For shows, our robot arm grips a dumbbell by the middle of its bar. You are designing the half of the grip that bolts to the arm. Datum: the centre of the arm's tool face, x along the bar, z outward.

- Tool face: 63 mm round, trimmed to 50 mm across y, with a 31.5 mm register 6 mm deep. Four M6 threads on a 50 mm circle at 45°, and a 6 mm dowel hole at x = 25.
- Bar: 25 mm across. Its 34 mm shoulders begin 57 mm either side of the middle, and one of them overlaps the edge of the tool face's link, which runs on, level with the face, to x = 60.
- A separate cap closes over the bar with two M6 × 20 screws at y = ±18; 11 mm of each reaches into your part.
- Load in a hard stop: 1.8 kN in any direction at the bar. The nearer the bar is to the face, the less the wrist has to lift.

One per arm, 12 a year.

The bar should lie as low as it can. Its 34 mm shoulder reaches over the tool face's link, so with the bar's axis at 17 mm the two would touch, with no clearance to spare. A shoulder slightly over size would then keep the bar from seating in its cradle. So the axis lies at 17.5 mm (`BAR_HEIGHT`), which gives 0.5 mm of clearance. The metal under the bar is 5 mm thick, backed by the spigot.

I mill the part from 7075 in one piece: a 6.5 mm base with the tool face's outline, and a block 24 mm long that cradles the bar. The block is that short so the four M6 heads fit beside it. It stops 0.5 mm below the bar's axis, so the cap pulls onto the bar and not onto the block.

A 31.4 mm spigot, 4 mm long, centres it in the register, and a 6 mm dowel stops it turning. The cap's threads are 12.5 mm deep, enough for the 11 mm of screw.

The model, in FreeCAD:

```python
"""Bar saddle."""

import math
import FreeCAD as App
import Part
from FreeCAD import Vector

PITCH = {2.5: 0.45, 3: 0.5, 4: 0.7, 5: 0.8, 6: 1.0, 8: 1.25, 10: 1.5}
CLEARANCE = {2.5: 2.7, 3: 3.4, 4: 4.5, 5: 5.5, 6: 6.6, 8: 9.0, 10: 11.0}
DRILL_POINT = 140  # included angle
SPIGOT_PLAY = 0.1  # off the diameter of a spigot or a pilot
SPIGOT_HEIGHT = 4
DOWEL_GRIP = 0.02
FLANGE_D, FLANGE_WIDTH, FLANGE_REGISTER, FLANGE_CIRCLE, FLANGE_SCREW, FLANGE_DOWEL = 63, 50, (31.5, 6), 50, (6, 16), (6, 12, 8)
BAR_D, BAR_HEIGHT, SADDLE_BASE, CLAMP_GAP = 25, 17.5, 6.5, 1  # at this height the bar's shoulder clears the link by 0.5
CLAMP_LENGTH = 24
CLAMP_SCREW = (6, 20)
CLAMP_GRIP = 8
CLAMP_SCREWS_APART = 36

DOWN = Vector(0, 0, -1)


def polar(radius, angle, z=0):
    return Vector(radius * math.cos(math.radians(angle)), radius * math.sin(math.radians(angle)), z)


def circle_of(d, count, start=0, z=0):
    return [polar(d / 2, start + 360 / count * k, z) for k in range(count)]


def drilled(d, depth):
    return (("drill", d, depth),)


def tapped(d, depth):
    pitch = PITCH[d]
    return ("drill", round((d - pitch) * 20) / 20, depth + 2 * pitch), ("tap", d, depth)


def reamed(d, depth):
    return ("drill", round(d - 0.2, 1), depth + 1), ("ream", d, depth)


def hole_room(steps):
    """A hole down -z from the origin, of steps such as tapped() and reamed() give."""
    room = []
    for kind, d, depth in steps:
        room.append(Part.makeCylinder(d / 2, depth, Vector(0, 0, 0), DOWN))
        if kind == "drill":
            point = d / 2 / math.tan(math.radians(DRILL_POINT / 2))
            room.append(Part.makeCone(d / 2, 0, point, Vector(0, 0, -depth), DOWN))
    return room[0].multiFuse(room[1:]).removeSplitter()


def flange_screw_places(z=0):
    return circle_of(FLANGE_CIRCLE, 4, 45, z)


def make_base():
    """The round flange plate with two flat sides."""
    r, y = FLANGE_D / 2, FLANGE_WIDTH / 2
    x = math.sqrt(r**2 - y**2)
    outline = Part.Wire([
        Part.Arc(Vector(x, -y, 0), Vector(r, 0, 0), Vector(x, y, 0)).toShape(),
        Part.LineSegment(Vector(x, y, 0), Vector(-x, y, 0)).toShape(),
        Part.Arc(Vector(-x, y, 0), Vector(-r, 0, 0), Vector(-x, -y, 0)).toShape(),
        Part.LineSegment(Vector(-x, -y, 0), Vector(x, -y, 0)).toShape(),
    ])
    return Part.Face(outline).extrude(Vector(0, 0, SADDLE_BASE))


def make_bar_saddle():
    """The lower half of the clamp, with its origin on the tool flange."""
    top, spigot = BAR_HEIGHT - CLAMP_GAP / 2, (FLANGE_REGISTER[0] - SPIGOT_PLAY) / 2
    chamfer = 0.5
    block = Part.makeBox(CLAMP_LENGTH, FLANGE_WIDTH, top, Vector(-CLAMP_LENGTH / 2, -FLANGE_WIDTH / 2, 0))
    saddle = make_base().multiFuse([
        block,
        Part.makeCone(spigot - chamfer, spigot, chamfer, Vector(0, 0, -SPIGOT_HEIGHT)),
        Part.makeCylinder(spigot, SPIGOT_HEIGHT - chamfer, Vector(0, 0, chamfer - SPIGOT_HEIGHT)),
    ]).removeSplitter()

    bar = Part.makeCylinder(BAR_D / 2, 2 * FLANGE_D, Vector(-FLANGE_D, 0, BAR_HEIGHT), Vector(1, 0, 0))
    saddle = saddle.cut(bar).removeSplitter()

    screw_hole = hole_room(drilled(CLEARANCE[FLANGE_SCREW[0]], SADDLE_BASE + 1))
    holes = [screw_hole.translated(place) for place in flange_screw_places(SADDLE_BASE)]

    # the dowel hole goes up from the flange
    dowel_hole = hole_room(reamed(FLANGE_DOWEL[0] - DOWEL_GRIP, SADDLE_BASE))
    dowel_hole = dowel_hole.rotated(Vector(0, 0, 0), Vector(1, 0, 0), 180)
    holes.append(dowel_hole.translated(Vector(FLANGE_CIRCLE / 2, 0, 0)))

    clamp_hole = hole_room(tapped(CLAMP_SCREW[0], CLAMP_SCREW[1] - CLAMP_GRIP - CLAMP_GAP + 1.5))
    holes += [clamp_hole.translated(place) for place in circle_of(CLAMP_SCREWS_APART, 2, 90, top)]

    for hole in holes:
        saddle = saddle.cut(hole)
    return saddle.removeSplitter()


result = make_bar_saddle()
Part.show(result)
```
